Children pull this piece out of the back of a toy slurry tanker and push it in again, thousands of times. It shows a slurry valve with a cross lever, and a splash plate that the jet would hit.

Take the middle of the outlet's face as datum, in millimetres. The outlet is a 4.8 bore going straight in. A keyway 1.6 wide rises to 3.1 above the bore's axis and runs 6 deep. Further in, from 14 to 15.2, stands a wall with a 3.8 hole on the same axis.

The piece must not turn or drop out in play, yet it must come out with less than 10 N. It is sold for ages three and over as a loose accessory. Colour must be in the material, since we can't paint. Volume: 50,000 a year.

Repeated clicking calls for a springy plastic, so this is one PP moulding, parted on its middle plane with all detail drawn from there.

The 4.55 mm stem stops against the inner wall. Beyond it, a 3.55 mm end passes through the hole and catches 0.8 mm behind it with two barbs. A 2 mm slit starts 4.5 mm in and makes two long prongs of the stem. Each is D-shaped, 1.275 mm thick, with its round side 0.75 mm from the neutral axis. Bending one by 0.8 mm strains that side about 3 x 0.75 x 0.8 / 10.3² = 1.7%, which PP bears repeatedly. The slit widens to 2.5 mm at the tips, so they don't meet too early.

The barbs slope both ways: 36 degrees to enter, 56 to leave. I expect a pull of 3 to 5 N, to be tested.

A 1.35 mm key keeps the plate level. The 18 mm cross lever doubles as the finger grip. The valve body is cored from one side to thin it.

The model, in CadQuery:

```python
"""Spreader. Dummy valve and splash plate in one piece. It clicks into the outlet, and pulls out to make room for the hose: an accessory for ages three and over."""

import cadquery as cq

DRAFT, LEAST_DRAFT, PLAY, EDGE_R = 1, 0.6, 0.1, 0.4
SLIP = 0.25  # clearance where one moulding drops into another
OUTLET_BORE = 4.8
KEYWAY_W = 1.6
KEYWAY_TOP = 3.1
BAFFLE_DEPTH = 14
BAFFLE_T = 1.2
BAFFLE_HOLE = 3.8
STEM_D, PRONG_D, SLIT_W, SLIT_FROM = OUTLET_BORE - SLIP, BAFFLE_HOLE - SLIP, 2, 4.5
CATCH, BARB_L, BARB_BACK = 0.8, 1.4, 0.7  # overlap behind the baffle, and the lengths of lead-in and return ramp
BARB_H = CATCH + SLIP / 2
TIP_RELIEF = 0.25  # the slit opens out under each lead-in, so that the tips don't meet before the barbs clear the baffle
KEY_OUT, KEY_W, KEY_TOP = 0.8, KEYWAY_W - SLIP, KEYWAY_TOP - PLAY
NECK_END_D, NECK_L, NECK_DROP = 3.6, 4.8, 1.4
VALVE, VALVE_Y, VALVE_R = ((0.4, -3.1), (6.6, -6.2), (8.4, -1.8), (5.6, 1), (2.4, -1)), 3.4, 1.9
VALVE_CORE_D = 1.8  # cored from the far side
VALVE_BOSS, VALVE_BOSS_D, VALVE_BOSS_H = (5, -3.2), 2.8, 0.7
GATE, GATE_Y = ((3.6, 0), (6.6, -2.8), (11.6, -4), (12.5, 4), (6.4, 1.7)), 2.1
HANDLE_AT, HANDLE_D, HANDLE_L = (12, 3.8), 2.1, 18
NOZZLE, NOZZLE_D, NOZZLE_RING_D, NOZZLE_RING_L = ((5, -2.8), (11.5, -5), (18, -1.9)), 3.8, 4.4, 1.2
PLATE_X, PLATE_Z, PLATE_L, PLATE_W, PLATE_T = 14.9, 0.6, 9.7, 15.6, 1.7
STRUT_Z, STRUT_END, STRUT_D = 1.2, 18, 1.8

crest = BAFFLE_DEPTH + BAFFLE_T + BARB_BACK - PLAY

# stem, with a shoulder before the baffle and two barbs behind it
spreader = cq.Workplane("YZ").circle(STEM_D / 2).extrude(-(BAFFLE_DEPTH - PLAY / 2))
spreader = spreader.union(cq.Workplane("YZ").circle(PRONG_D / 2).extrude(-crest))
barb_end_r = PRONG_D / 2 - BARB_H - PLAY
for up in (-BARB_H, BARB_H):
    barb = (
        cq.Workplane("XZ", origin=(-crest, 0, up))
        .polyline([(-BARB_L, 0), (-BARB_L, barb_end_r), (0, PRONG_D / 2), (BARB_BACK, barb_end_r), (BARB_BACK, 0)])
        .close()
        .revolve(360, (0, 0, 0), (1, 0, 0))
    )
    spreader = spreader.union(barb)

# a slit makes two springy prongs of its end
tip, mouth = -crest - BARB_L, SLIT_W / 2 + TIP_RELIEF
slit_plane = cq.Workplane("XZ", origin=(0, STEM_D, 0))
spreader = spreader.cut(
    slit_plane.center(-SLIT_FROM - BAFFLE_DEPTH, 0).slot2D(2 * BAFFLE_DEPTH, SLIT_W).extrude(2 * STEM_D)
)
spreader = spreader.cut(
    cq.Workplane("XZ", origin=(0, STEM_D, 0))
    .polyline([(-crest, -SLIT_W / 2), (-crest, SLIT_W / 2), (tip, mouth), (tip, -mouth)])
    .close()
    .extrude(2 * STEM_D)
)

# key
key = (
    cq.Workplane("XZ", origin=(0, KEY_W / 2, 0))
    .polyline([(-SLIT_FROM, 0), (KEY_OUT + 1, 0), (KEY_OUT - 1, KEY_TOP), (-SLIT_FROM, KEY_TOP)])
    .close()
    .extrude(KEY_W)
)
spreader = spreader.union(key)

# neck
neck = (
    cq.Workplane("YZ")
    .circle(STEM_D / 2)
    .workplane(offset=NECK_L)
    .center(0, -NECK_DROP)
    .circle(NECK_END_D / 2)
    .loft()
)
spreader = spreader.union(neck)

# valve body and gate housing
for corners, half_width in ((VALVE, VALVE_Y), (GATE, GATE_Y)):
    side = cq.Sketch().polygon([*corners, corners[0]]).vertices("<Y").fillet(VALVE_R).reset()
    block = (
        cq.Workplane("XZ")
        .placeSketch(side)
        .extrude(half_width, taper=DRAFT)
        .faces("<Y")
        .edges()
        .fillet(EDGE_R)
        .mirror("XZ", union=True)
    )
    spreader = spreader.union(block)

# side bosses, cross lever
for at, d, half_width in ((VALVE_BOSS, VALVE_BOSS_D, VALVE_Y + VALVE_BOSS_H), (HANDLE_AT, HANDLE_D, HANDLE_L / 2)):
    rod = (
        cq.Workplane("XZ")
        .moveTo(*at)
        .circle(d / 2)
        .extrude(half_width, taper=LEAST_DRAFT)
        .faces("<Y")
        .edges()
        .fillet(EDGE_R)
        .mirror("XZ", union=True)
    )
    spreader = spreader.union(rod)

# nozzle, bent up under the plate
bend = cq.Workplane("XZ").moveTo(*NOZZLE[0]).threePointArc(NOZZLE[1], NOZZLE[2])
line = bend.val()
nozzle = (
    cq.Workplane(cq.Plane(line.positionAt(0), normal=line.tangentAt(0)))
    .circle(NOZZLE_D / 2)
    .sweep(bend)
)
ring = cq.Workplane(cq.Plane(line.positionAt(0.25), normal=line.tangentAt(0.25))).cylinder(
    NOZZLE_RING_L, NOZZLE_RING_D / 2
)
spreader = spreader.union(nozzle).union(ring)

# splash plate, one half mirrored
outline = (
    cq.Workplane("XY", origin=(PLATE_X + 1, 0, PLATE_Z - 2 * PLATE_T))
    .ellipse(PLATE_L - 1, PLATE_W / 2)
    .extrude(4 * PLATE_T)
)
plate = (
    cq.Workplane("XZ")
    .moveTo(PLATE_X, PLATE_Z - PLATE_T)
    .rect(2 * PLATE_L, PLATE_T, centered=False)
    .extrude(PLATE_W, taper=LEAST_DRAFT)
    .intersect(outline)
    .edges("not >Y")
    .fillet(EDGE_R)
    .mirror("XZ", union=True)
)
spreader = spreader.union(plate)

# strut
strut = (
    cq.Workplane("YZ", origin=(NOZZLE[1][0], 0, STRUT_Z))
    .circle(STRUT_D / 2)
    .extrude(STRUT_END - NOZZLE[1][0])
)
spreader = spreader.union(strut)

# core of the valve, wider towards the far side
core = (
    cq.Workplane("ZX")
    .moveTo(VALVE_BOSS[1], VALVE_BOSS[0])
    .circle(VALVE_CORE_D / 2)
    .extrude(2 * VALVE_Y, taper=-DRAFT)
)
spreader = spreader.cut(core)

result = spreader
```
